A motor's front bearing must not shift in its seat when the shaft is pushed inward with 68 N. This part clamps the outer ring, 35 mm across, whose face is the datum. The surrounding hub lies 0.15 mm below that face and has four M2.5 threads on a 41 mm circle, a right angle apart, their mouths opened to 3.2 mm. It is fitted after the rotor, which is 29.2 mm across and must go through it. Winding parts begin 1.4 mm above the datum, and the room round the hub is 50.4 mm across. Magnets turn about 9 mm away. One goes in each motor, 10,000 a year.

The room is flat and the magnets are near, so this is a thin plate of stainless 304, which does not draw their flux. A progressive die makes it complete, countersinks included.

The bore is 30.4 mm: the rotor passes with 0.6 mm all round, and the plate still reaches 2.3 mm in over the bearing's outer ring. A 38 mm square with 5 mm corners puts most of its material at the four screws; its corners reach 24.8 mm from the centre, inside the room.

At 1.2 mm the plate stays 0.2 mm under the windings, so the screw heads must be sunk flush. A head's cone is 1.55 mm high, more than the plate. The holes are therefore 4.2 mm with 5.6 mm countersinks, and the cone's lower end dips into the thread's opened mouth. The 0.15 mm gap to the hub makes sure the screws pull on the bearing.

The part in build123d (millimetres):

```python
"""Bearing retainer. Clamps the front bearing's outer ring; it is not magnetic, and its screws stand clear of the rotor."""

from build123d import *

RETAINER_W, RETAINER_R, RETAINER_T, RETAINER_BORE = 38, 5, 1.2, 30.4  # its bore passes over the finished rotor
RETAINER_SCREW_R = 20.5
RETAINER_HOLE = 4.2
SUNK_HEAD_D = 5.6

with BuildPart() as retainer:
    with BuildSketch():
        RectangleRounded(RETAINER_W, RETAINER_W, RETAINER_R)
        Circle(RETAINER_BORE / 2, mode=Mode.SUBTRACT)
    extrude(amount=RETAINER_T)
    with Locations((0, 0, RETAINER_T)), PolarLocations(RETAINER_SCREW_R, 4, 45):
        CounterSinkHole(RETAINER_HOLE / 2, SUNK_HEAD_D / 2, counter_sink_angle=90)

result = retainer.part
```
